Design the holder for the forward sensors of a delivery robot. Positions are from the floor under its axle, x forward. The holder stands on a steel shelf at height 106, on two M4 screws at x 196, y ±54. Two ultrasonic sensors with M12 threads look ahead from x 210, y ±70, height 148.

Two depth cameras, each 90 × 25 × 25 and 72 g, mount by two M3 holes 45 mm apart in their backs, and have a USB socket 10 mm from the middle of the back. One looks level, with its back at x 210, height 148. The other looks up at 40 degrees, with the middle of its back at x 200, height 176. The aim must stay true when the robot jolts over sills. Yearly need: 2,000.

All four sensors should keep their aim relative to each other, so they share one sheet. Mild steel of 2 mm is stiff enough for two 72 g cameras, and laser and press brake set every angle without tooling. It is zinc-plated.

A foot with two 4.5 mm holes lies on the shelf. The upright is 170 mm wide, which leaves 15 mm beside the centre of each sonar hole; those are 12.3 mm for the M12 threads. At height 164 the sheet leans back by 40 degrees, and this flap is the raised camera's seat. Only the camera needs it, so it is cut to 90 mm wide, the camera's own length, and runs 26 mm up from the bend.

Each camera gets two 3.4 mm holes and a 14 × 9 mm window for its USB socket. The two windows lie on opposite sides of the middle, which keeps the plugs apart.

The part in build123d (millimetres):

```python
"""Front panel."""

import math
from build123d import *

DRAFT = 1
CLEAR = {2: 2.4, 3: 3.4, 4: 4.5, 5: 5.5, 6: 6.6}  # ISO 273 medium clearance holes
PLATE_L = 474
CASTER_H = 100
SHELF_T = 6
SHELF_TOP = CASTER_H + SHELF_T
PANEL_X, PANEL_W, PANEL_T = 210, 170, 2
PANEL_FEET = [(196, 54), (196, -54)]
SONAR_Y = 70
SONAR_Z = 148
CAMERA, CAMERA_PITCH, CAMERA_SOCKET = (90, 25, 25), 45, 10
CAMERA_KNEE_Z, CAMERA_TILT, CAMERA_RISE = 164, 40, 16


def lean(height, degrees=DRAFT):
    return height * math.tan(math.radians(degrees))


def bent(plane, points, thickness, radius):
    """The section of a bent sheet, from the corners of its middle line and its inner bend radius."""
    with BuildSketch(plane) as section:
        with BuildLine():
            FilletPolyline(*points, radius=radius + thickness / 2)
        trace(line_width=thickness)
    return section.sketch


def pair(at, along_x=0, along_y=0):
    return [(at[0] + k * along_x / 2, at[1] + k * along_y / 2) for k in (1, -1)]


def holes(points, d, plane=Plane.XY):
    """Through holes in the piece that is being built."""
    with Locations(*[plane.location * Pos(*point) for point in points]):
        Hole(d / 2, PLATE_L / 2)


AHEAD = (1, 0, 0)
LEFT = (0, 1, 0)
RIGHT = (0, -1, 0)
SKYWARD = Vector(AHEAD).rotate(Axis.Y, -CAMERA_TILT)
LEVEL_CAMERA = Plane((PANEL_X, 0, SONAR_Z), RIGHT, AHEAD)
RAISED_CAMERA = Plane(Vector(PANEL_X, 0, CAMERA_KNEE_Z) + SKYWARD.cross(Vector(LEFT)) * CAMERA_RISE, LEFT, SKYWARD)


def sensor_panel(*top):
    """The upright sheet at a shelf's end, with its foot and the holes for two sonars."""
    foot, web = SHELF_TOP + PANEL_T / 2, PANEL_X - PANEL_T / 2
    extrude(bent(Plane.XZ, [(189, foot), (web, foot), *top], PANEL_T, PANEL_T), PANEL_W / 2, both=True)
    holes(pair((0, SONAR_Z), 2 * SONAR_Y), 12.3, Plane.YZ)
    with Locations(*[(x, y, SHELF_TOP + PANEL_T) for x, y in PANEL_FEET]):
        Hole(CLEAR[4] / 2, PANEL_T)


knee = PANEL_X - PANEL_T / 2, CAMERA_KNEE_Z - lean(PANEL_T / 2, CAMERA_TILT / 2)
tip = RAISED_CAMERA.from_local_coords((0, 10, -PANEL_T / 2))
with BuildPart() as panel:
    sensor_panel(knee, (tip.X, tip.Z))
    with Locations((PANEL_X, 0, CAMERA_KNEE_Z + 16)), GridLocations(0, CAMERA[0] + 50, 1, 2):
        Box(60, 50, 40, mode=Mode.SUBTRACT)
    for seat in (LEVEL_CAMERA, RAISED_CAMERA):
        with BuildSketch(seat):
            with GridLocations(CAMERA_PITCH, 0, 2, 1):
                Circle(CLEAR[3] / 2)
            with Locations((CAMERA_SOCKET, 0)):
                RectangleRounded(14, 9, 2)
        extrude(amount=-PANEL_T, mode=Mode.SUBTRACT)

result = panel.part
```
